Three windings share a ring core in the grid filter of an inverter, one for each phase. This one serves two of the phases. Angles are from the winding's middle, heights from the board's top.

- The core's plastic case is 60 mm across, with a 36 mm bore, and 25 mm high. Its axis is upright and its underside at height 10.
- The winding passes through the bore four times. From the lead at −36° the wire first rises outside the core, then goes down through the bore, and so on toward +36°.
- Both leads end in board holes, drilled to suit them, 33 mm from the axis at ±36°. The board is 2.4 mm thick.
- It carries 72.5 A and may give off 4 W.
- The next windings' middles lie 120° away; conductors of different phases stay 5.5 mm apart.
- 8,000 a year.

I wind it from a single round copper wire of 4 mm, stiff enough to be its own pair of leads. They run straight down through the board and stand out 0.6 mm below for soldering.

The bore limits the wire. Four passes at 18° steps lie 4.7 mm apart between centres there, so 4 mm wire leaves 0.7 mm. A 5 mm wire would have only 4.5 mm and not fit. The price is a density of 72.5 / 12.6 = 5.8 A/mm², which is high. But the wire is only about 0.37 m long, with 0.5 mΩ, and gives off some 2.7 W cold.

The corners are bent to 5 mm inside radius, and the wire bows about 1 mm off the case between them. A bed of varnish fills that space and fixes the turns.

The winding spans 72°. Inside the bore the nearest copper of the next phase is then about 12 mm away.

The model, in CadQuery:

```python
"""AC filter winding."""

import math
import cadquery as cq

POWER_T = 2
PIN_L = POWER_T + 1
# common-mode choke, by its cased core
OUTSIDE, BORE, HIGH = 60, 36, 25
WIRE, BOW = 4, 1.05
TURNS, SPAN = 4, 72
WIRE_BEND = 1.25  # inside radius in diameters; the wire bows off the case between its corners


def polar(r, angle):
    return r * math.cos(math.radians(angle)), r * math.sin(math.radians(angle))


def sector(x, z, w, h, r, span):
    """A rounded bar, w by h, bent about the z axis through span."""
    return (
        cq.Workplane("XZ")
        .center(x, z)
        .rect(w - 2 * r, h - 2 * r)
        .offset2D(r)
        .revolve(span, (-x, 0, 0), (-x, 1, 0))
        .rotate((0, 0, 0), (0, 0, 1), -span / 2)
    )


def ring_z():
    """From the board to the core's middle; the last bend of the wire ends on the board."""
    return (WIRE_BEND + 1) * WIRE + BOW + HIGH / 2


hand = 1

wide, clear, bed = (OUTSIDE - BORE) / 2, WIRE + 2 * BOW, BOW + WIRE / 4
outer, inner = (OUTSIDE + clear) / 2, (BORE - clear) / 2
low, high = (ring_z() + s * (HIGH + clear) / 2 for s in (-1, 1))
outside = [polar(outer, hand * SPAN * (k / TURNS - 0.5)) for k in range(TURNS + 1)]
inside = [polar(inner, hand * SPAN * ((k + 0.5) / TURNS - 0.5)) for k in range(TURNS)]
turns = [(*place, z) for a, b, c in zip(outside, inside, outside[1:]) for place, z in ((a, high), (b, high), (b, low), (c, low))]
way = [cq.Vector(*point) for point in ((*outside[0], -PIN_L), *turns, (*outside[-1], -PIN_L))]
r = (WIRE_BEND + 0.5) * WIRE

edges = []
here = way[0]
for corner, after in zip(way[1:], way[2:]):  # all corners are square
    along = (corner - here).normalized()
    start, end = corner - along * r, corner + (after - corner).normalized() * r
    edges.append(cq.Edge.makeLine(here, start))
    edges.append(cq.Edge.makeTangentArc(start, along, end))
    here = end
edges.append(cq.Edge.makeLine(here, way[-1]))
path = cq.Wire.assembleEdges(edges)

winding = cq.Workplane("XY", origin=way[0].toTuple()).circle(WIRE / 2).sweep(path)

middle = (outer + inner) / 2
band = sector(
    middle, ring_z(), wide + 2 * bed, HIGH + 2 * bed, WIRE / 2 + bed, SPAN
).cut(sector(middle, ring_z(), wide, HIGH, WIRE / 2, SPAN))

result = winding.union(band)
```
